This cover closes the lower front of a rehabilitation cycle's housing on the right, where shoes pass and cleaners wipe. Coordinates are x toward the patient from the crank axis, z above the floor, and y from the mid-plane. The housing's side face lies at y 62.5. At the mid-plane its front edge rises from x 5, z 62 toward x 158, z 417, and turns back short of that corner with a 45 mm radius.

The upper covers end along a line from x -56 to -26 at z 108, then round a 40 mm radius and up to x 122, z 456; the rear cover ends at x -56.3. Its left-hand partner meets it at the mid-plane. A beam, 40 wide and with its top at z 89, leaves through the front. M4 posts ending at y 58.5 stand at x, z of (-32, 78), (-4, 132) and (96, 365). We build 150 a year.

The panel must continue a curved housing and take kicks, at a volume that doesn't pay for an injection tool. I form it from ABS sheet, trim it on the router and drill it in a jig.

The posts end 4 mm inside the side face, so the finished wall is 4 mm on average; 5 mm sheet allows for thinning. The front wall has 3 degrees of draft, and a 27 mm radius leads it into the side. Both let the sheet draw evenly and leave the tool sideways.

The seams to the upper covers and to the left-hand partner are 0.3 mm, narrow enough to read as one surface. The one to the rear cover is 0.6 mm. The beam's notch clears it by 1.5 mm at the side and top, so the panel can come off outward with the beam in place. Three 4.5 mm holes match the posts, two low down and one near the tip, so the long strip is held at both ends.

The part in build123d (millimetres):

```python
"""Right panel."""

from functools import cache
from math import acos, sin, tan
from build123d import *

SIDES = LEFT, RIGHT = -1, 1
CLEAR = {3: 3.4, 4: 4.5, 5: 5.5, 6: 6.6, 8: 9, 10: 11}  # ISO 273 clearance holes
CUT = Mode.SUBTRACT
BASE_Z = 62
TUBE_WALL = 2
SPINE_W = 45
BEAM_W = 40
BEAM_H = 25
BEAM_MID = BASE_Z + TUBE_WALL + BEAM_H / 2
PLATE_T, PLATE_IN = 6, SPINE_W / 2
PLATE_OUT = PLATE_IN + PLATE_T
SEAM = 0.3
LEAD = 8
DRAFT = 3
COVER_WALL = 4
STANDOFF_L = 30
WEDGE_Y, WEDGE_R = PLATE_OUT + STANDOFF_L + COVER_WALL, 27
WEDGE = [(-392, -60), (-47, -60), (158, 417, 45), (-2, 589, 35), (-392, 160)]
SKIRT_TOP = 108
SKIRT_END = -56
PANEL_SEAM = [(SKIRT_END, SKIRT_TOP), (-26, SKIRT_TOP, 40), (145, 510)]
PANEL_SCREW_AT = [(-32, 78), (-4, 132), (96, 365)]


def moved_in(corners, by, closed=True):
    """Corners (x, y, radius) with every side moved to its left."""
    points, out = [Vector(*c[:2]) for c in corners], []
    for k, p in enumerate(points):
        before = (p - points[k - 1]).normalized() if closed or k else None
        after = (points[(k + 1) % len(points)] - p).normalized() if closed or k < len(points) - 1 else before
        before = after if before is None else before
        mitre = Vector(-before.Y - after.Y, before.X + after.X) / (1 + before.dot(after))
        radius = corners[k][2] - (by if before.cross(after).Z > 0 else -by) if corners[k][2:] else 0
        out.append(((p + mitre * by).X, (p + mitre * by).Y, *([radius] if radius > 0 else [])))
    return out


def outline(corners, plane=Plane.XY, inset=0):
    """A face from corners (x, y) or (x, y, radius), facing along the plane's normal."""
    if sum(a[0] * b[1] - a[1] * b[0] for a, b in zip(corners, [*corners[1:], corners[0]])) < 0:
        corners = corners[::-1]
    corners = moved_in(corners, inset)
    points, turns, edges = [Vector(*c[:2]) for c in corners], [], []
    for k, p in enumerate(points):
        back, on = (points[k - 1] - p).normalized(), (points[(k + 1) % len(points)] - p).normalized()
        if corners[k][2:]:
            r, half = corners[k][2], acos(back.dot(on)) / 2
            turns.append((p + back * r / tan(half), p + (back + on).normalized() * (r / sin(half) - r), p + on * r / tan(half)))
        else:
            turns.append((p,))
    for turn, following in zip(turns, [*turns[1:], turns[0]]):
        if len(turn) == 3:
            edges.append(Edge.make_three_point_arc(*turn))
        if (following[0] - turn[-1]).length > 1e-6:
            edges.append(Edge.make_line(turn[-1], following[0]))
    return Face(Wire(edges)).transform_shape(plane.reverse_transform)


def oblong(x0, x1, y0, y1, *radius):
    return [(x0, y0, *radius), (x1, y0, *radius), (x1, y1, *radius), (x0, y1, *radius)]


def facing(at, way, x=None):
    """A place whose z points along way."""
    return Location(Plane(at, x_dir=x, z_dir=way))


def outward(side, x, y, z):
    """A place at y from the middle on that side, whose z points outward."""
    return facing((x, side * y, z), (0, side, 0), (1, 0, 0))


@cache
def wedge(inset):
    with BuildPart() as p:
        extrude(outline(WEDGE, Plane.XZ.offset(-LEAD), inset), LEAD + WEDGE_Y - inset, taper=DRAFT)
        fillet([e for e in p.edges().group_by(Axis.Y)[0] if e.center().Z > 0 and e.center().X > WEDGE[0][0] + 30], WEDGE_R - inset)
    return p.part


PANEL_ZONE = [*PANEL_SEAM, (190, PANEL_SEAM[-1][1]), (190, BASE_Z), (SKIRT_END, BASE_Z)]
BEAM_NOTCH = oblong(-BEAM_W / 2 - 1.5, BEAM_W / 2 + 1.5, 0, BEAM_MID + BEAM_H / 2 + 1.5)


@cache
def make_left_panel():
    with BuildPart() as p:
        add(wedge(0) - wedge(COVER_WALL))
        extrude(outline(PANEL_ZONE, Plane.XZ.offset(SEAM / 2), SEAM), 2 * WEDGE_Y, mode=Mode.INTERSECT)
        extrude(outline(BEAM_NOTCH, Plane.YZ), 50, both=True, mode=CUT)
        with Locations(*[outward(LEFT, x, WEDGE_Y, z) for x, z in PANEL_SCREW_AT]):
            Hole(CLEAR[4] / 2, 2 * COVER_WALL)
    return p.part


part = make_left_panel()
side = RIGHT
drawn = LEFT

result = part if side == drawn else part.mirror(Plane.XZ)
```
